This part carries one drive wheel of a 277 kg floor-cleaning robot and brings it the gearbox's torque. Distances run outward from the robot's middle plane, along the wheel's axis.

- 98 to 182: gearbox with a hollow shaft, bore 20, keyway for a 6 × 6 key.
- 186 to 198 and 219 to 231: ball bearings 25 × 47 × 12, fitted from opposite ends. Their inner rings turn with the part and must not creep.
- 236 to 243: lip of a radial seal for a 25 shaft.
- 245 to 277: wheel hub, bore 20, keyway for a 6 × 6 key, drawn inward by an M8 screw and a washer over its outer end.
- Load: 1,400 N upward at 255, while the part turns; torque 90 N m at peak.
- Spray and detergent outside the seal.
- 600 a year.

Turned C45, 174.5 long, stepped 20, 25, 30, 25 and 20. The 30 collar lies between the bearings and gives each a shoulder, so they go on from both ends. The bearing seats are ground to 25.01, a light press; the outer one runs on to 245, so the seal's lip has a ground track too. There the step down to 20 stops the hub.

Bending is greatest at the outer bearing: 1,400 × 30 = 42 N m, or 27 MPa at 25 diameter. The peak torque gives 57 MPa shear in the plain 20 shaft. The 28 key in the hub is the tightest spot: 9,000 N on 22 × 2.5 makes 164 MPa, which C45 bears. The gearbox has room for a 50 key.

Both keyways lie in line, so one clamping mills them. The outer end stops 0.5 inside the hub's face, so the washer draws on the hub and not on the axle. Zinc plating protects it from spray, all but the bearing seats. These must be ground after plating, as 8 µm of zinc a side would make them 25.026 and the press 0.026 instead of 0.01. That leaves bare steel from 243 to 245, between seal and hub, which must be greased before the hub goes on.

CAD program (FreeCAD, mm):

```python
"""Axle along z, pointing outward. Its inner end lies on z = 0, which is 102 from the robot's middle plane."""

import math
import FreeCAD as App
import Part
from FreeCAD import Vector

PITCH = {3: 0.5, 4: 0.7, 5: 0.8, 6: 1, 8: 1.25, 10: 1}
FIT = 0.03  # off a shaft that slides in
PRESS = 0.01  # interference of the bearing seats
BREAK = 0.5  # lead-in chamfers


def tan(a):
    return math.tan(math.radians(a))


TUBE = 30
RAIL_X = 205
INNER_X = RAIL_X - TUBE / 2
DRIVE_PLATE_T = 8
DRIVE_FACE = INNER_X - DRIVE_PLATE_T
SHAFT_D = 20  # DIN 6885 keys on 20 mm shafts
KEY = 6
KEY_DEPTH = 3.5
WHEEL_KEY_L = 28
DRIVE_KEY_L = 50
BEARING_BORE = 25  # 6005, sealed both sides
BEARING_W = 12
BEARING_X = (186, 219)
COLLAR_D = 30
HUB_X = 245
HUB_L = 32
AXLE_START = 102
DRIVE_KEY_X = 142
END_THREAD = 22
WHEEL_KEY_X = HUB_X + HUB_L / 2
AXLE_END = HUB_X + HUB_L - BREAK


def turned(profile):
    """A body of revolution about z through (radius, height) corners."""
    points = [Vector(r, 0, z) for r, z in profile]
    face = Part.Face(Part.makePolygon(points + [points[0]]))
    body = face.revolve(Vector(0, 0, 0), Vector(0, 0, 1), 360)
    return Part.makeSolid(body.Shells[0])


def tapped(d, depth):
    """A blind tapped hole down from z = 0, with the drill's run-out under it."""
    core, floor = (d - PITCH[d]) / 2, depth + 3 * PITCH[d]
    return turned([(0, 0), (d / 2, 0), (d / 2, -depth), (core, -depth), (core, -floor), (0, -floor - core / tan(59))])


def make_key(length):
    """It lies on the floor of its keyway in a shaft along z."""
    x, r = SHAFT_D / 2 - KEY_DEPTH, KEY / 2
    z = length / 2 - r
    a, b = Vector(x, r, -z), Vector(x, r, z)
    c, d = Vector(x, -r, z), Vector(x, -r, -z)
    wire = Part.Wire([
        Part.LineSegment(a, b).toShape(),
        Part.Arc(b, Vector(x, 0, length / 2), c).toShape(),
        Part.LineSegment(c, d).toShape(),
        Part.Arc(d, Vector(x, 0, -length / 2), a).toShape(),
    ])
    return Part.Face(wire).extrude(Vector(KEY, 0, 0))


AXLE_STEPS = [(SHAFT_D - FIT, DRIVE_FACE), (BEARING_BORE + PRESS, BEARING_X[0] + BEARING_W), (COLLAR_D, BEARING_X[1]), (BEARING_BORE + PRESS, HUB_X), (SHAFT_D - FIT, AXLE_END)]  # diameter, where it ends


def axle_profile(stock=0):
    """Stock is left on the diameter of the bearing seats, for grinding."""
    corners, start = [], AXLE_START
    for k, (d, end) in enumerate(AXLE_STEPS):
        r, lead_in = (d + stock * (k % 2)) / 2, BREAK + stock / 2 * (k % 2)
        corners += [(r - lead_in, start), (r, start + lead_in)] if k <= 2 else [(r, start)]
        corners += [(r, end - lead_in), (r - lead_in, end)] if k >= 2 else [(r, end)]
        start = end
    return [(r, x - AXLE_START) for r, x in [(0, AXLE_START), *corners, (0, AXLE_END)]]


axle = turned(axle_profile())
for x, length in ((DRIVE_KEY_X, DRIVE_KEY_L), (WHEEL_KEY_X, WHEEL_KEY_L)):
    axle = axle.cut(make_key(length).translated(Vector(0, 0, x - AXLE_START)))
axle = axle.cut(tapped(8, END_THREAD).translated(Vector(0, 0, AXLE_END - AXLE_START)))

result = axle.removeSplitter()
Part.show(result)
```
